The shoulder motor of a welding robot sticks out of the side of its housing, and its plugs and cables need protection from spatter and knocks.

Datum: the motor's axis at the housing's flat side face, x toward the back, y up.
- The face's outline is a 105 mm radius about the axis, blended, by hollow radii of 12 mm in front and 160 mm behind, into a lobe of 48 mm radius centred at (74, −103). The cables go back into the housing through the lobe.
- The motor, 130 mm square with cut corners, stands out 53 mm. Its plugs stand out 83 mm, within 65 mm of the axis, and point at the lobe.
- M5 threads in the face at (−98, 3), (52, 83), (96, −137) and (35, −115).
- The joint is sealed with liquid gasket.
- The screws must be reachable from the side with a straight driver.
- 400 a year.

A deep closed shell with an odd outline suits a sand casting in A356 at 400 a year. Sheet would need many welds, and a die would cost too much.

The shell follows the housing's outline, so one shape covers both motor and cable lobe. It is 89 mm deep with a nominal 4 mm wall, which puts the inside of its end at 85 mm, just past the plugs at 83. The last 30 mm slope inward by about as much. At plug height the inside is still about 75 mm from the axis, against the 65 mm needed. The side walls have a little over 1° of draft.

The screws sit inside the outline, so each has a 12 mm wide flute down the outer wall. A straight driver reaches the head, which bears on 8 mm of metal at the joint. The wall runs round behind each flute and keeps the shell closed.

Only the joint face is milled, and the four 5.5 mm holes drilled.

CAD program (FreeCAD, mm):

```python
"""Shoulder cover."""

import math
import FreeCAD as App
import Part
from FreeCAD import Vector

STOCK = 3  # on cast faces that are machined
DRAFT = math.tan(math.radians(1.1))
CLEAR = {5: 5.5}
DRUM_R = 105
LOBE, LOBE_R = Vector(74, -103, 0), 48  # the cable way under the shoulder cover, from the motor's axis
COVER_DEEP, COVER_BEVEL, COVER_WALL, COVER_SEAT = 89, 30, 4, 8
COVER_SCREWS = [(-98, 3), (52, 83), (96, -137), (35, -115)]
SKIM = STOCK + 4  # a faced side is cleared to this height


def lofted(sections):
    """A solid through (height, outline) sections."""
    return Part.makeLoft([outline.translated(Vector(0, 0, z)) for z, outline in sections], True, True)


def stadium(r, span):
    """A slot along x, with the centre of its first end at the origin."""
    return Part.Wire([
        Part.Arc(Vector(0, r, 0), Vector(-r, 0, 0), Vector(0, -r, 0)).toShape(),
        Part.LineSegment(Vector(0, -r, 0), Vector(span, -r, 0)).toShape(),
        Part.Arc(Vector(span, -r, 0), Vector(span + r, 0, 0), Vector(span, r, 0)).toShape(),
        Part.LineSegment(Vector(span, r, 0), Vector(0, r, 0)).toShape(),
    ])


def shoulder_outline(inset=0):
    """The drum with its lobe, about the motor's axis."""
    span = LOBE.Length
    along = LOBE / span
    blends = []
    for way, r in ((-1, 12), (1, 160)):
        a, b = DRUM_R + r, LOBE_R + r
        angle = way * math.degrees(math.acos((a * a + span * span - b * b) / (2 * a * span)))
        centre = App.Rotation(Vector(0, 0, 1), angle).multVec(along) * a
        to_drum, to_lobe = (centre * -1).normalize(), (LOBE - centre).normalize()
        blends.append([centre + v * (r + inset) for v in (to_drum, (to_drum + to_lobe).normalize(), to_lobe)])
    arcs = [
        blends[0],
        (blends[0][2], LOBE + along * (LOBE_R - inset), blends[1][2]),
        blends[1][::-1],
        (blends[1][0], along * (inset - DRUM_R), blends[0][0]),
    ]
    return Part.Wire([Part.Arc(*arc).toShape() for arc in arcs])


def flutes(spots, centre, seat, top, wall=0):
    """Grooves down the side of a cover to its screws, or the metal round them."""
    grooves = []
    for (x, y), hub in zip(spots, centre):
        groove = lofted([(seat, stadium(6 + wall, 20)), (top, stadium(6 + wall + (top - seat) * DRAFT, 20))])
        outward = math.degrees(math.atan2(y - hub.y, x - hub.x))
        groove.Placement = App.Placement(Vector(x, y, 0), App.Rotation(Vector(0, 0, 1), outward))
        grooves.append(groove)
    return grooves


knee, hubs = COVER_DEEP - COVER_BEVEL, [Vector(), Vector(), LOBE, LOBE]

outside = lofted([
    (-STOCK, shoulder_outline()),
    (knee, shoulder_outline(1.3)),
    (COVER_DEEP, shoulder_outline(COVER_BEVEL)),
])
outside = outside.makeFillet(5, [e for e in outside.Edges if e.BoundBox.ZMin > knee - 1 and e.BoundBox.ZLength < 1])
outside = outside.cut(flutes(COVER_SCREWS, hubs, COVER_SEAT, COVER_DEEP))

hollow = lofted([
    (-STOCK, shoulder_outline(COVER_WALL)),
    (knee - 2, shoulder_outline(COVER_WALL + 1.3)),
    (COVER_DEEP - COVER_WALL, shoulder_outline(COVER_BEVEL + 2)),
])
hollow = hollow.cut(flutes(COVER_SCREWS, hubs, -STOCK - 1, COVER_DEEP, COVER_WALL))

cover = outside.cut(hollow)

# joint face
skim = Part.Face(shoulder_outline(-6)).extrude(Vector(0, 0, -SKIM))
holes = [Part.makeCylinder(CLEAR[5] / 2, COVER_SEAT + 2, Vector(x, y, -1)) for x, y in COVER_SCREWS]
cover = cover.cut([skim] + holes)

result = cover
Part.show(result)
```
